We need the bar that ties the robot's two rear uprights together and carries its head, with the displays.

Datum: middle of the bar's top face. The uprights' inner faces are 176.7 mm to each side, and the bar must leave no play there. Under each end a 3 mm steel tab, 16.6 wide, holds it to the upright. In the middle a steel post, 41.3 x 20.6 outside, comes up to its underside. Two leads run from the post into the head; their plugs, with a lining round them, need a passage 30 x 16.

The head's floor lies on top. Its captive M4 threads are 75 to each side, and the screws, with 7 mm heads, come from below. A tray edge is 10.8 ahead of the bar's centre line.

Somebody will lean on the head with 300 N. Wiped with wet cloths. 200 a year.

Rectangular steel tube suits this bar: it welds to post and tabs, and it is hollow for the leads. I take 20.6 x 34.9 mm with a 1.2 mm wall, standing on edge. It matches the post's depth and clears the tray by 0.5 mm. Sawn to 353.4 mm, it fills the space between the uprights.

The passage is a 30 x 16 slot milled through both walls. It leaves little more than the two side walls, so that is the section to check. With 150 N at each screw and no help from the post, the moment is 150 x 102 = 15,300 N mm. Over the side walls' own 490 mm³ that is 31 MPa, low for this steel.

The head's screws pass 9 mm holes in the lower wall and clamp only the upper one, through 4.5 mm holes. Clamping through both walls would squash the tube.

CAD program (FreeCAD, mm):

```python
"""Crossbar. Origin: middle of the top face."""

import FreeCAD as App
import Part
from FreeCAD import Vector

CLEAR = {3: 3.4, 4: 4.5, 5: 5.5, 6: 6.6}
LENGTH = 600
TUBE_H = 34.925
TUBE_W = 20.637
TUBE_WALL = 1.2
TUBE_R = 2
HOOP_X = 187
HOOP_IN = HOOP_X - TUBE_W / 2
DUCT = (30, 16)
CROSSBAR_ACCESS = 9
HEAD_SCREW_X = 75
SIDES = (1, -1)  # right, left


def rounded_bar(w, h, r):
    """A solid bar along x between the hoops, its long edges rounded."""
    box = Part.makeBox(2 * HOOP_IN, w, h, Vector(-HOOP_IN, -w / 2, -TUBE_H / 2 - h / 2))
    return box.makeFillet(r, [e for e in box.Edges if e.Length > 2 * HOOP_IN - 1])


def tube(w, h):
    outer = rounded_bar(w, h, TUBE_R)
    inner = rounded_bar(w - 2 * TUBE_WALL, h - 2 * TUBE_WALL, TUBE_R - TUBE_WALL)
    return outer.cut(inner)


def holes(z, d, points, depth=None):
    """Round holes square to the plane at z: through everything, or to a depth on both sides of it."""
    reach = depth or LENGTH
    return [Part.makeCylinder(d / 2, 2 * reach, Vector(x, y, z - reach)) for x, y in points]


def both(points):
    return [(side * x, y) for side in SIDES for x, y in points]


def duct(margin=0):
    """The slot over the post's upper end, grown by a margin."""
    length, width = (size + 2 * margin for size in DUCT)
    r = width / 2
    x = length / 2 - r
    return Part.Face(Part.Wire([
        Part.LineSegment(Vector(-x, -r, 0), Vector(x, -r, 0)).toShape(),
        Part.Arc(Vector(x, -r, 0), Vector(x + r, 0, 0), Vector(x, r, 0)).toShape(),
        Part.LineSegment(Vector(x, r, 0), Vector(-x, r, 0)).toShape(),
        Part.Arc(Vector(-x, r, 0), Vector(-x - r, 0, 0), Vector(-x, -r, 0)).toShape(),
    ]))


bar = tube(TUBE_W, TUBE_H)
bar = bar.cut(duct().extrude(Vector(0, 0, -TUBE_H)))
bar = bar.cut(holes(0, CLEAR[4], both([(HEAD_SCREW_X, 0)])))
bar = bar.cut(holes(-TUBE_H, CROSSBAR_ACCESS, both([(HEAD_SCREW_X, 0)]), 5))  # the head's screws pass the lower wall

result = bar.removeSplitter()
Part.show(result)
```
